Please design the surround of the tube block in our heated mixer. It holds the lid and keeps spills out of the case. It circles with the block, 3 mm across, at up to 1,800 rpm. Heights are from the top of the heating plate below it, which reaches 100 °C.

- Plate: M3 threads at (±32, ±60.3) from the centre. A 3 mm sponge gasket between must be squeezed to 2 mm.
- Block: 73 × 108.6 mm, with 8 mm wide ears rounded about (0, -58.3) and (±18, 58.3). It lifts out upward.
- Lid: springy, rim 87.6 × 130.6 mm, with a bead 0.3 mm proud and 0.8 mm high that slopes off over the next 0.7 mm. It should come off with 5 to 10 N.
- Case: a fixed lip, 92 × 138 mm outside, ends 9.5 mm below the datum. It stands in a well of 112 × 156 mm whose floor is at -14 mm.

It must be flame-retardant and stand 70% ethanol. We need 1,500 a year.

A plate at 100 °C rules out ABS, which would soften. I mould the collar in flame-retardant PBT with 30% glass. At 1,500 a year the tool pays.

The skirt reaches 11.5 mm below the plate's top, so it overlaps the fixed lip by 2 mm, and spills drip outside it. At the ends, where it comes closest, about 1 mm of running gap remains.

The rim is hollow from below, with 2 mm walls. It rises to 21 mm and dips by 12.5 mm at the front. Four stops, 2 mm high, stand round the screws and set the gasket's squeeze, however hard the screws are turned. The opening clears the block by at least 0.4 mm.

The lid stands on a ledge with 0.6 mm of play a side. Eight ribs bridge that play and press on its bead by 0.25 mm, so it cannot rattle. The four on the long sides swell by another 0.2 mm, and the bead clicks under them. So small a swell strips from the tool without slides.

The model, in build123d:

```python
"""Collar."""

from functools import cache
from math import radians, tan
from build123d import *

UP = (Align.CENTER, Align.CENTER, Align.MIN)


def corners(a, b, x=0, y=0):
    return [(x + i * a, y + j * b) for i in (-1, 1) for j in (-1, 1)]


DRAFT = 1
WELLS = (5, 7)
WELL_PITCH = (15, 15.8)
SLOT_W = 2
BLOCK = tuple(n * pitch - SLOT_W for n, pitch in zip(WELLS, WELL_PITCH))
EAR_R = 4
EAR_ROOT_R = 3
EARS = [(x, s * (BLOCK[1] / 2 + EAR_R)) for x, s in ((0, -1), (-18, 1), (18, 1))]
GASKET_GAP = 2
COLLAR_SCREWS = corners(32, 60.3)
COLLAR, COLLAR_R, COLLAR_WALL, COLLAR_TOP, SKIRT, COLLAR_FLOOR = (102, 146), 5, 2, 21, 11.5, 4
DIP_SPAN, DIP_DEPTH = 92, 12.5
LID = (87.6, 130.6)
LID_R = 2.5
LID_PLAY = 0.6
LID_LEAD = 2.5
BEAD, BEAD_H, BEAD_RAMP = 0.3, 0.8, 0.7  # round the lid's rim
RIB_R, RIB_H, RIB_LEAD, RIB_GRIP, RIB_END, CLICK = 1, 2, 3, 0.25, 20, 0.2  # ribs centre the bead, and it clicks under those of the long sides
RIB_OFF = BEAD + RIB_R - RIB_GRIP
RIBS = {CLICK: corners(LID[0] / 2 + RIB_OFF, LID[1] / 2 - RIB_END), 0: corners(LID[0] / 2 - RIB_END, LID[1] / 2 + RIB_OFF)}


def block_outline(grow=0):
    with BuildSketch() as outline:
        Rectangle(BLOCK[0] + 2 * grow, BLOCK[1] + 2 * grow)
        with Locations([(x, y - EAR_R * y / abs(y)) for x, y in EARS]):
            SlotCenterToCenter(2 * EAR_R, 2 * (EAR_R + grow), rotation=90)
        roots = outline.vertices().filter_by(lambda v: abs(abs(v.Y) - BLOCK[1] / 2 - grow) < 0.01 and abs(v.X) < BLOCK[0] / 2)
        fillet(roots, EAR_ROOT_R - grow)
    return outline.sketch


def collar_form(inset):
    """The collar as a solid, so far inside its upper face: rim, dip at the front, seat for the lid."""
    grow = (COLLAR_TOP + SKIRT) * tan(radians(DRAFT)) - inset
    with BuildPart() as form:
        with BuildSketch(Plane.XY.offset(-SKIRT)):
            RectangleRounded(COLLAR[0] + 2 * grow, COLLAR[1] + 2 * grow, COLLAR_R + grow)
        extrude(amount=COLLAR_TOP + SKIRT - inset, taper=DRAFT)
        radius = DIP_SPAN**2 / (8 * DIP_DEPTH) + DIP_DEPTH / 2
        with BuildSketch(Plane.YZ) as dip:
            with Locations((0, COLLAR_TOP - DIP_DEPTH + radius)):
                Circle(radius + inset)
            with Locations((0, COLLAR_TOP - inset)):
                Rectangle(4 * radius, 3 * radius, align=(Align.CENTER, Align.MIN))
            fillet(dip.vertices().filter_by(lambda v: abs(v.X) < radius), 30 - inset)
        extrude(amount=-COLLAR[0], mode=Mode.SUBTRACT)
        floor = GASKET_GAP if inset else COLLAR_FLOOR
        with BuildSketch(Plane.XY.offset(floor)):
            RectangleRounded(*(size + 2 * (LID_PLAY + inset) for size in LID), LID_R + inset)
        extrude(amount=COLLAR_TOP, taper=-0.7, mode=Mode.SUBTRACT)
        if not inset:
            fillet(form.faces().sort_by(Axis.Z)[-1].edges().sort_by(SortBy.LENGTH).filter_by(lambda e: e.center().X > COLLAR[0] / 2 - 1), 1.2)
            with BuildSketch(Plane.XY.offset(COLLAR_TOP - LID_LEAD)):  # lead-in for the lid
                RectangleRounded(*(size + 2 * LID_PLAY for size in LID), LID_R)
            extrude(amount=LID_LEAD, taper=-35, mode=Mode.SUBTRACT)
    return form.part


@cache
def lid_rib(click):
    """A round rib with a lead-in, which swells by so much over the lid's bead."""
    with BuildPart() as rib:
        with BuildSketch(Plane.XZ):
            Polygon((0, 0), (RIB_R, 0), (RIB_R, BEAD_H), (RIB_R + click, BEAD_H + BEAD_RAMP), (RIB_R + click, RIB_H),
                    (0.3, RIB_H + RIB_LEAD), (0, RIB_H + RIB_LEAD), align=None)
        revolve(axis=Axis.Z)
    return rib.part


@cache
def make_collar():
    with BuildPart() as collar:
        add(collar_form(0))
        add(collar_form(COLLAR_WALL), mode=Mode.SUBTRACT)
        with Locations(COLLAR_SCREWS):  # stops that limit the gasket's squeeze
            Cone(2.9, 3, GASKET_GAP, align=UP)
        add([Pos(*at, COLLAR_FLOOR) * lid_rib(click) for click in RIBS for at in RIBS[click]])
        with BuildSketch():
            add(block_outline(0.5))
            with Locations(COLLAR_SCREWS):
                Circle(1.75)
        extrude(amount=COLLAR_FLOOR, taper=1, mode=Mode.SUBTRACT)
    return collar.part


result = make_collar()
```
